- Left half of the walls of a small control cabinet, which is 159 mm wide, 370 mm high and 100 mm deep outside.
- Datum: the left wall's outside, at mid-height and at the cabinet's back. Positions are (up, forward).
- The right half meets it in the middle of the top and bottom. A back plate and a front rim, with corners to suit an 8 mm outside radius, are welded inside.
- Cable entries: M16 conduit elbow at (122, 40), M20 gland at (−58, 24), and two grommets for 13 mm holes at (72, 24) and (150, 20).
- Two door latches: each held by two M3 screws at 73.6 and 82.6 mm forward, at heights of +87 and −87 mm. They are pulled shut by hand.
- Indoors, beside a warm heater. People touch it.
- 800 a year.

Splitting the walls into two channels puts the seams in the middle of the top and bottom, so all four corners are plain bends. This half has a 370 mm wall with a 79.5 mm flange at each end, and all of it is 100 mm deep. The bends have an outside radius of 8 mm to match the back plate and the rim.

Mild steel sheet of 1.21 mm is enough once the plate and rim are welded in. It is laser-cut, its edges are brushed, and it is folded and later painted with the whole cabinet.

All openings are cut in the flat: 16.4 mm for the conduit elbow, 20.4 mm for the gland and 13 mm for each grommet. Sheet this thin holds little more than two turns of an M3 thread, so the latches' four holes are 4.2 mm, for pressed-in nuts.

The part in CadQuery (millimetres):

```python
"""Cabinet left.

y is up and z forward, from mid-height and the cabinet's back. x = 0 is the middle of the cabinet's width, so the wall's outside lies at x = -79.5.
"""

import cadquery as cq

G18 = 1.21
G14 = 1.9
CLEAR = {3: 3.4, 4: 4.5, 5: 5.5, 6: 6.6, 8: 9, 12: 12.5, 16: 16.4, 20: 20.4}  # clearance holes
CLINCH_HOLE = {3: 4.2, 4: 5.4, 5: 6.4}
LATCH_GIVE = 0.2  # what the seal yields as a latch passes centre
DRAW_SCREWS = (-17, -8)
DRAW_HEAD_X, DRAW_HEAD_D = -42, 5
DRAW_REACH = -DRAW_HEAD_X - DRAW_HEAD_D / 2 - LATCH_GIVE
CAB_W, CAB_H, CAB_D, CAB_CORNER = 159, 370, 100, 8
CAB_LATCH_Y, CAB_KEEPER_Z = (-87, 87), 103
CABLE_HOLE = 13
ELBOW_Y = 122
ELBOW_Z = 40
SENSOR_HOLE = (72, 24)
SUPPLY_HOLE = (-58, 24)
BUS_HOLE = (150, 20)

CAB_LATCH_Z = CAB_KEEPER_Z + G14 - DRAW_REACH

x = -CAB_W / 2

inside = (
    cq.Workplane("XY", origin=(x + G18, 0, 0))
    .box(CAB_W / 2 - G18, CAB_H - 2 * G18, CAB_D, centered=(False, True, False))
    .edges("|Z and <X")
    .fillet(CAB_CORNER - G18)
)

holes = (
    cq.Workplane("YZ", origin=(x, 0, 0))
    .pushPoints([(ELBOW_Y, ELBOW_Z)])
    .circle(CLEAR[16] / 2)
    .pushPoints([SUPPLY_HOLE])
    .circle(CLEAR[20] / 2)
    .pushPoints([SENSOR_HOLE, BUS_HOLE])
    .circle(CABLE_HOLE / 2)
    .pushPoints([(y, CAB_LATCH_Z - d) for y in CAB_LATCH_Y for d in DRAW_SCREWS])
    .circle(CLINCH_HOLE[3] / 2)
    .extrude(G18)
)

# Half of the walls, butt-welded to the other half at top and bottom.
result = (
    cq.Workplane("XY", origin=(x, 0, 0))
    .box(CAB_W / 2, CAB_H, CAB_D, centered=(False, True, False))
    .edges("|Z and <X")
    .fillet(CAB_CORNER)
    .cut(inside)
    .cut(holes)
)
```
